A toy robot's eyes are six lamps inside its head. They need a dark window that hides what is behind it when they are off.

Datum: neck axis, z up from the floor, x across.

- The head's skin is a sphere of radius 27.5 mm about z = 120.5, stretched by 1.04 front to back. Below, its radius is 26.8 at z = 111 and 23.2 at z = 102.5. The wall is 1.8 mm.
- The opening, symmetrical, leaves 0.1 mm round a smooth curve through x/z 0/109.2, 4.5/108.6, 9/107.3, 13.3/106.5, 17.5/107.6, 20.7/111, 22.2/116, 22/121.3, 19.9/126.3, 15.2/129.6, 8.5/131.3, 0/131.9. That holds 22 mm ahead of the axis; it narrows forward by 1.5 degrees a side. Round it a border, out to 1.7 mm from the curve, stands 0.6 mm proud of the skin.
- The window goes in from inside. A hollow tray then backs it with its edges alone, 2.98 mm under the skin. The tray's floor lies 16.4 mm ahead of the axis, and its rim ends 13.2 mm ahead.
- A child may press on it with 50 N, and must not be able to pull it out.
- 200,000 a year.

Smoked polycarbonate passes the lamps' light, hides the tray, and takes a knock that would crack acrylic. It is injection moulded, with the head's double curve on both faces.

The front stands 0.15 mm proud of the skin, 0.45 mm below the border, and the back lies 2.9 mm under the skin. The window is therefore about 3 mm thick and has 0.08 mm of play against the tray's edges, which back it when a child presses. Between them it spans freely, and carries the 50 N by itself: even a flat disc 38 mm across and 3.05 mm thick, resting on its rim and pressed by a fingertip 10 mm across, would see only 7 MPa, and polycarbonate yields at about 60 MPa.

To keep it from being pulled out, the back carries a flange 1 mm thick that laps 0.8 mm behind the head's wall in the middle, and up to about 1.5 mm low down. It runs along the top and bottom only. At the sides the skin curves away steeply, and I cut everything off flat 14.2 mm ahead of the neck axis, inside the reach of the tray. The edges follow the opening's 1.5 degrees, so the piece centres itself as it is pushed forward.

The part in CadQuery (millimetres):

```python
"""Visor."""

import math
import cadquery as cq

HELMET_R, HELMET_Z, JAW = 27.5, 120.5, [(26.8, 111), (23.2, 102.5), (15.5, 97), (0, 95)]  # a sphere above, fuller below
HELMET_STRETCH, SHELL = 1.04, 1.8  # SHELL: the head's wall
VISOR = [(0, 109.2), (4.5, 108.6), (9, 107.3), (13.3, 106.5), (17.5, 107.6), (20.7, 111), (22.2, 116), (22, 121.3), (19.9, 126.3), (15.2, 129.6), (8.5, 131.3), (0, 131.9)]
INSERT_T, INSERT_LAP = 2.9, 1.3  # depth of the back under the skin; the flange's nominal overlap, of which 0.8 is left in the middle


def polar(radius, angle, about=(0, 0)):
    return about[0] + radius * math.cos(math.radians(angle)), about[1] + radius * math.sin(math.radians(angle))


def slope(angle):
    return math.tan(math.radians(angle))


def both_sides(half):
    """A symmetric outline from its +x half, which starts and ends on the middle line."""
    return half + [(-x, *rest) for x, *rest in half[-2:0:-1]]


def offset_points(curve, grow, places):
    """Points that lie so far to the right of a flat curve."""
    return [curve.positionAt(u) + curve.tangentAt(u).cross(cq.Vector(0, 0, 1)) * grow for u in places]


def stretched(body):
    matrix = cq.Matrix([[1, 0, 0, 0], [0, HELMET_STRETCH, 0, 0], [0, 0, 1, 0]])
    return cq.Workplane(obj=body.val().transformGeometry(matrix))


def helmet_body(grow=0.0):
    """Turned from the rear, so that the front half is one smooth face."""
    points = [*JAW[::-1], *(polar(HELMET_R, angle, (0, HELMET_Z)) for angle in range(0, 91, 18))]
    curve = cq.Edge.makeSpline([cq.Vector(*p) for p in points], tangents=[cq.Vector(1, 0, 0), cq.Vector(-1, 0, 0)], scale=False)
    profile = [(p.x, p.y) for p in offset_points(curve, grow, [k / 14 for k in range(15)])]
    return stretched(
        cq.Workplane("YZ")
        .spline(profile, tangents=[(1, 0), (-1, 0)], scale=False)
        .close()
        .revolve(360, (0, 0, 0), (0, 1, 0))
    )


def visor_window(grow, wider=0.0):
    """The visor's outline as a prism that narrows forward; wider: more in height alone."""
    curve = cq.Edge.makeSpline([cq.Vector(*p) for p in both_sides(VISOR)], periodic=True)
    middle = (VISOR[0][1] + VISOR[-1][1]) / 2
    sections = []
    for forward in (12, 32):
        points = offset_points(curve, grow - (forward - 22) * slope(1.5), [k / 40 for k in range(40)])
        section = [cq.Vector(p.x, -forward, p.y + wider * (p.y - middle) / (VISOR[-1][1] - middle)) for p in points]
        sections.append(cq.Wire.assembleEdges([cq.Edge.makeSpline(section, periodic=True, parameters=list(range(41)))]))
    return cq.Workplane(obj=cq.Solid.makeLoft(sections, True))


VISOR_BACK = 14.2

far_half = cq.Workplane("XY").box(120, 60, 210, centered=(True, False, False)).translate((0, -VISOR_BACK, -40))

visor = (
    helmet_body(0.15).intersect(visor_window(0))
    .union(helmet_body(-SHELL - 0.1).intersect(visor_window(-1.5, 1.5 + INSERT_LAP)))
    .cut(helmet_body(-INSERT_T))
    .cut(far_half)
)

result = visor
```
